The console of a driverless stacker is a thin ABS shell, open below, with screen and stop buttons. Something must close its lower rim into a firm foot that can be screwed to the cabinet. x counts rearward from the mast's front, y from the truck's middle.

- Shell's outline at the rim: x = 101 to 345, y = ±342, rear corners of radius 125, front corners of 32; wall 4 thick. The joint to the shell is permanent.
- Cabinet: two steel rails carry the foot, from y = ±285 outward and x = 100 to 262. M6 x 16 screws come up through 8 mm of rail at (122, ±308) and (245, ±300), and are undone for service.
- Leads and hands pass through the middle: keep at least 500 x 150 open.
- Weight about 4 kg, plus hands pressing the buttons.
- 1,000 a year.

A 4 mm wall offers too little edge for screws, so the rim gets a flat ring that follows the shell's outline. ABS, like the shell, lets one glue bond both sides and keeps them moving alike with temperature. Routing it from 8 mm sheet needs no mould.

The side bands are 56 wide, because the screws lie there and the rails carry them from y = 285. Front and rear only hold the shell's edge, so 20 and 22 are enough. That leaves an opening of 572 x 202 for leads and hands.

Threads cut in ABS would wear with each service. Four holes take heat-set M6 inserts instead, through the full thickness. They are 8.0 wide, as an M6 insert needs: in a hole of 7 it would push molten ABS out onto the ring's faces and sit badly. At least 10 of ABS is left between each hole and the ring's edges. A 16 mm screw, less 8 of rail, fills the insert and ends level with the ring's top.

The part in build123d (millimetres):

```python
"""Console frame."""

from build123d import *

SIDES = NEAR, FAR = -1, 1  # signs of y: the near side is at -y
POST_D = 100
COVER_X = 345
COVER_Y = 342
COVER_R = 125
FRAME_T = 8
CONSOLE_SCREWS, INSERT_HOLE = [(122, 308), (245, 300)], 8


def boss(d, z0, z1, points=((0, 0),), on=Plane.XY, mode=Mode.ADD):
    """A round at each point of a plane, from z0 to z1 along its normal."""
    with Locations(*(on.location * Pos(*p, (z0 + z1) / 2) for p in points)):
        Cylinder(d / 2, abs(z1 - z0), mode=mode)


def bore(d, z0, z1, points=((0, 0),), on=Plane.XY):
    boss(d, z0, z1, points, on, Mode.SUBTRACT)


def outline(points, on=Plane.XY):
    """A sketch through corners (x, y), or (x, y, radius) where one is rounded."""
    with BuildSketch(on) as sketch:
        with BuildLine():
            Polyline([p[:2] for p in points], close=True)
        make_face()
        for x, y, r in (p for p in points if len(p) == 3 and p[2]):
            fillet(sketch.vertices().sort_by_distance((x, y, 0))[0], r)
    return sketch.sketch


def lay(points, z0, z1, on=Plane.XY, mode=Mode.ADD):
    """Extrudes an outline from z0 to z1 along its plane's normal."""
    extrude(outline(points, on.offset(z0)), z1 - z0, dir=on.z_dir, mode=mode)


def plan(x0, x1, y, r, front_r=0):
    """The corners of a plan, rounded by r at the rear and by front_r in front."""
    return [(x0, -y, front_r), (x1, -y, r), (x1, y, r), (x0, y, front_r)]


CONSOLE_FRONT = POST_D + 1
CONSOLE_FRONT_R = 32


def console_screws():
    return [(x, s * y) for x, y in CONSOLE_SCREWS for s in SIDES]


with BuildPart() as frame:
    lay(plan(CONSOLE_FRONT, COVER_X, COVER_Y, COVER_R, CONSOLE_FRONT_R), 0, FRAME_T)
    lay(plan(CONSOLE_FRONT + 20, COVER_X - 22, COVER_Y - 56, 80, 20), 0, FRAME_T, mode=Mode.SUBTRACT)
    bore(INSERT_HOLE, 0, FRAME_T, console_screws())  # for heat-set inserts M6

result = frame.part
```
